- The toothed wheel of a riding spur, rolled along a horse's flank.
- Turns both ways on a fixed 4 mm steel pin, dry or lightly oiled. Datum: the pin's centre.
- Runs in a slot 2.5 mm wide whose root is 18 mm from the datum. It needs 0.3 to 0.8 mm of total side play and at least 1.5 mm clear at the root.
- The cheeks beside it reach 8.3 mm from the datum; the points must stand well clear of them.
- Its axle may rise and fall no more than 0.5 mm on a flat face.
- Points blunt: rounded corners, at least 0.8 mm wide half a millimetre behind the tip.
- Rain, sweat, dust and hair; wiped and oiled after use.
- 200 a year.

Smooth rolling sets the number of points. At 32 mm across, 12 points with these tips would lift the axle 0.50 mm, all that is allowed, and 18 lift it 0.22 mm, so I use 18. The same diameter leaves 2 mm at the slot's root and stands 7.7 mm out of the cheeks.

Each point is 0.9 mm wide at the tip before its corners are rounded to 0.5 mm, and over 1.1 mm wide half a millimetre back. The gullets have 0.4 mm radii, so that no sharp notch starts a crack in hardening.

The outline is flat, so it is laser-cut from 2 mm C45 sheet, which leaves 0.5 mm of side play. The bore is drilled to 4.3 mm: 0.3 mm over the pin lets it turn with some dirt in it and allows for movement in the quench. Hardening resists wear at bore and points. Tumbling then takes the edge off both faces, and the wheel is blackened, which still needs oil against rust.

The part in CadQuery (millimetres):

```python
"""Rowel."""

from math import atan2, cos, hypot, pi, sin
import cadquery as cq

ROWEL_D, ROWEL_ROOT_D, POINTS, GULLET_R = 32, 21.5, 18, 0.4
TIP_W, TIP_R = 0.9, 0.5  # the points are rounded, to roll on the hide without cutting
ROWEL_T, ROWEL_BORE = 2, 4.3


def rowel_outline():
    tip_r = hypot(ROWEL_D / 2, TIP_W / 2)
    tip_a = atan2(TIP_W / 2, ROWEL_D / 2)
    corners = [(tip_r, -tip_a), (tip_r, tip_a), (ROWEL_ROOT_D / 2, pi / POINTS)]  # radius, angle
    return [
        (r * cos(a + 2 * pi * k / POINTS), r * sin(a + 2 * pi * k / POINTS))
        for k in range(POINTS)
        for r, a in corners
    ]


rowel = (
    cq.Workplane("XY")
    .polyline(rowel_outline())
    .close()
    .extrude(ROWEL_T / 2, both=True)
    .edges("|Z")
    .filter(lambda e: hypot(e.Center().x, e.Center().y) < ROWEL_ROOT_D / 2 + 0.1)
    .fillet(GULLET_R)
    .edges("|Z")
    .filter(lambda e: hypot(e.Center().x, e.Center().y) > ROWEL_D / 2)
    .fillet(TIP_R)
    .faces(">Z")
    .workplane(origin=(0, 0, 0))
    .hole(ROWEL_BORE)
)

result = rowel
```
